- One of the two sides at the outer end of a toy crane's jib. They stand with 16.2 mm between them and carry two string pulleys, 18 mm across.
- Datum: the first axle; x outward, y down.
- Cross-shaped axles, 4.7 mm over the tips, tie the pair at (0, 0) and (64, 32). They must stay put.
- The pulleys' axles, of the same section, must turn freely at (24, 0) and (48, 0).
- A snap pin, 4.94 mm with 5.2 mm lips, joins it to the jib at (8, 0). The axle at (0, 0) also passes through the jib, so the two together keep the piece from turning.
- A rail in line with it ends at x = -8.1 mm.
- The string pulls the first pulley down with up to 1.5 N and back with up to 3.7 N, shared by the pair.
- Built by pupils and reused on an 8 mm grid; 100,000 a year.

The two tie axles must grip and the pulley axles must run, so the holes differ. The end holes are cross-shaped, 4.66 mm over the tips, and grip by 0.04 mm. The others are round, 4.9 mm, and give a pulley's axle 0.2 mm of play. Their recessed mouths take a snap pin's lips.

The beam follows its points: seven holes straight out at 8 mm pitch, a 45 degree slope, then three holes straight down to the far tie. The slope also has a slotted hole, 11.9 x 4.9 mm. Holes that the crane leaves empty are there for other models.

Injection-moulded ABS, 7.4 mm wide and 7.8 mm thick, is ample. The downward pull is 0.75 N on each beam, 16 mm beyond the pin, or 12 N·mm. Over a section modulus of about 50 mm³ at a hole, that is 0.24 MPa.

CAD program (CadQuery, mm):

```python
"""Tip beam."""

import math
import cadquery as cq

DRAFT = 0.5
LEAN = math.tan(math.radians(DRAFT))
GRIP = 0.04  # interference of a stud or an axle
PITCH = 8
GAP = 0.2  # between neighbouring pieces
WIDTH = PITCH - GAP
HOLE_D = 4.9
RECESS_D, RECESS_FLOOR, RECESS_H = 6, 5.7, 0.8
BEAM_W = 7.4
POCKET_W, POCKET_H, EYE_D = 5.1, 3, 7.8
NECK, NECK_GROOVE = 2.6, (0.6, 0.15)
AXLE_D, AXLE_ARM = 4.7, 1.84  # tips 0.2 under the pin hole
CROSS_D, CROSS_ARM = AXLE_D - GRIP, AXLE_ARM + GRIP  # a cross hole grips the axle's four tips; the arms have play, and only drive
CROSS_BAND = 0.8  # it grips by a short ring, at 10 to 35 N
CROSS_RAMP, CROSS_RELIEF = 0.3, 0.06  # beside the ring it widens clear of the tips, and has draft from there to its mouths


def cross(z, across, arm):
    r, h = across / 2, arm / 2
    t = math.sqrt(r**2 - h**2)
    return (
        cq.Workplane("XY", origin=(0, 0, z))
        .moveTo(t, -h).threePointArc((r, 0), (t, h))
        .lineTo(h, h).lineTo(h, t).threePointArc((0, r), (-h, t))
        .lineTo(-h, h).lineTo(-t, h).threePointArc((-r, 0), (-t, -h))
        .lineTo(-h, -h).lineTo(-h, -t).threePointArc((0, -r), (h, -t))
        .lineTo(h, -h).close()
    )


def pin_hole():
    """What a pin hole takes away above z = 0, with a recess at its mouth."""
    end = WIDTH / 2
    return (
        cq.Workplane("XZ")
        .polyline([
            (0, 0),
            (HOLE_D / 2, 0),
            (HOLE_D / 2 + end * LEAN, end - RECESS_H),
            (RECESS_FLOOR / 2, end - RECESS_H),
            (RECESS_D / 2, end),
            (0, end),
        ])
        .close()
        .revolve(360, (0, 0, 0), (0, 1, 0))
    )


def cross_socket(depth, band):
    """A cross hole from its floor on z = 0 up to its mouth."""
    clear, flare = CROSS_D + CROSS_RELIEF, 2 * (depth - band) * LEAN
    sections = [
        cross(band, CROSS_D, CROSS_ARM),
        cross(band + CROSS_RAMP, clear, CROSS_ARM + 2 * CROSS_RAMP * LEAN),
        cross(depth, clear + flare, CROSS_ARM + flare),
    ]
    mouth = cq.Solid.makeLoft([s.val() for s in sections], True)
    return cross(0, CROSS_D, CROSS_ARM).extrude(band).union(cq.Workplane(obj=mouth))


def pocket_section(z, inset):
    """One side of the waisted pocket, between the eyes of two holes."""
    eye = EYE_D / 2 + inset
    low, high = NECK / 2 + inset, POCKET_W / 2 - inset
    mid = (low + high) / 2
    x_low, x_mid, x_high = [PITCH / 2 - math.sqrt(eye**2 - y**2) for y in (low, mid, high)]
    return (
        cq.Workplane("XY", origin=(0, 0, z))
        .moveTo(-x_low, low)
        .lineTo(x_low, low)
        .threePointArc((x_mid, mid), (x_high, high))
        .lineTo(-x_high, high)
        .threePointArc((-x_mid, mid), (-x_low, low))
        .close()
        .val()
    )


def pocket():
    """The waisted pocket between two holes, in a beam's upper face."""
    top = WIDTH / 2
    inset = POCKET_H * math.tan(math.radians(2 * DRAFT))
    side = cq.Solid.makeLoft([pocket_section(top - POCKET_H, inset), pocket_section(top, 0)], True)
    groove = (
        cq.Workplane("XY", origin=(0, 0, top - NECK_GROOVE[1]))
        .box(NECK_GROOVE[0], NECK + 1, NECK_GROOVE[1], centered=(True, True, False))
    )
    return cq.Workplane(obj=side).mirror("XZ", union=True).union(groove)


def run_of(start, angle, count):
    """Places of holes in a row."""
    a = math.radians(angle)
    return [cq.Vector(start) + cq.Vector(math.cos(a), math.sin(a), 0) * (k * PITCH) for k in range(count)]


def heading(a, b):
    return math.degrees(math.atan2(b.y - a.y, b.x - a.x))


def half_beam(holes, corners, crosses):
    """The upper half of a beam in the xy plane. corners: the holes at its ends and bends; crosses: the cross holes."""
    body = cq.Workplane("XY")
    for i, k in zip(corners, corners[1:]):
        a, b = holes[i], holes[k]
        body = body.union(
            cq.Workplane("XY", origin=((a + b) * 0.5).toTuple())
            .slot2D((b - a).Length + BEAM_W, BEAM_W, heading(a, b))
            .extrude(WIDTH / 2, taper=DRAFT)
        )

    waist = pocket()
    for a, b in zip(holes, holes[1:]):
        if (b - a).Length < PITCH + 0.1:
            body = body.cut(waist.rotate((0, 0, 0), (0, 0, 1), heading(a, b)).translate((a + b) * 0.5))

    pin, socket = pin_hole(), cross_socket(WIDTH / 2, CROSS_BAND / 2)
    for k, p in enumerate(holes):
        body = body.cut((socket if k in crosses else pin).translate(p))
    return body


back, nose = run_of((0, 0, 0), 0, 7), run_of((8 * PITCH, 2 * PITCH, 0), 90, 3)
slant = (back[-1] + nose[0]) * 0.5

# slotted hole in the slanting part
slot = (
    cq.Workplane("XY", origin=slant.toTuple())
    .slot2D(PITCH - 1 + HOLE_D, HOLE_D, 45)
    .extrude(WIDTH / 2, taper=-2 * DRAFT)
)
recess = (
    cq.Workplane("XY", origin=(slant.x, slant.y, WIDTH / 2 - RECESS_H))
    .slot2D(PITCH - 1 + RECESS_FLOOR - 0.2, RECESS_FLOOR - 0.2, 45)
    .extrude(RECESS_H, taper=-10)
)

# both faces are alike
result = (
    half_beam(back + nose, (0, 6, 7, 9), (0, 9))
    .cut(slot)
    .cut(recess)
    .mirror("XY", union=True)
)
```
